In a wafer cleaner, a drag chain brings the cables to a robot that travels 1080 mm at up to 600 mm/s. The chain's lower run lies on the corridor's floor and needs a fixed end and a guided path.

Datum: the middle of the chain's fixed bracket, with x along the run.

- Bracket: 24 mm along x and 84 mm across, with M4 screws from above at x = 0, 36 mm to each side.
- Chain: 56 mm wide, 26 mm high, 0.7 kg without cables. At the end of the robot's travel its bend reaches x = 1176.
- Below lies a floor sheet of 1.5 mm, with a hole of 8 mm under each screw.
- Air slots in the floor end 61 mm in front of the chain's middle. A frame rail stands 75 mm behind it.
- Clean room; 12 a year.

Two jobs are asked for: an anchor for the chain's fixed end, and walls that keep the moving run off the air slots. One bent channel does both. It is laser cut from 4 mm 304 sheet, bent twice, tapped and welded to the floor.

The thickness comes from the anchor. M4 gets nearly six turns in 4 mm, while the 1.5 mm floor alone would give two. The screws' tips may come through, because the floor has holes under them.

The channel is 104 mm wide outside and 96 inside. Its bends have an inside radius of 4 mm, which leaves 88 mm flat for the bracket's 84. The chain itself has 20 mm to each side. The walls rise 22 mm above the channel's floor, beside a chain 26 mm high, so it can't climb out sideways in normal running.

It runs from x = -40 to 1200, past the bend's farthest place at 1176.

CAD program (FreeCAD, mm):

```python
"""Loom trough."""

import FreeCAD as App
import Part
from FreeCAD import Vector

CHAIN_SCREWS = [(0, -36), (0, 36)]
TROUGH_X, TROUGH_W, TROUGH_H, TROUGH_T = (-40, 1200), 104, 26, 4


def rounded_box(width, bottom, r):
    """A box along the trough, with radius r on its two long bottom edges."""
    low, high = TROUGH_X
    box = Part.makeBox(high - low, width, TROUGH_H, Vector(low, -width / 2, bottom))
    edges = [e for e in box.Edges
             if abs(e.CenterOfMass.z - bottom) < 0.01 and abs(e.CenterOfMass.y) > 0.01]
    return box.makeFillet(r, edges)


def make_loom_trough():
    """About the drag chain's fixed end."""
    # The bends have the inside radius of one thickness
    outside = rounded_box(TROUGH_W, 0, 2 * TROUGH_T)
    inside = rounded_box(TROUGH_W - 2 * TROUGH_T, TROUGH_T, TROUGH_T)
    trough = outside.cut(inside)
    for x, y in CHAIN_SCREWS:
        trough = trough.cut(Part.makeCylinder(4 / 2, TROUGH_T + 2, Vector(x, y, -1)))
    return trough.removeSplitter()


result = make_loom_trough()
Part.show(result)
```
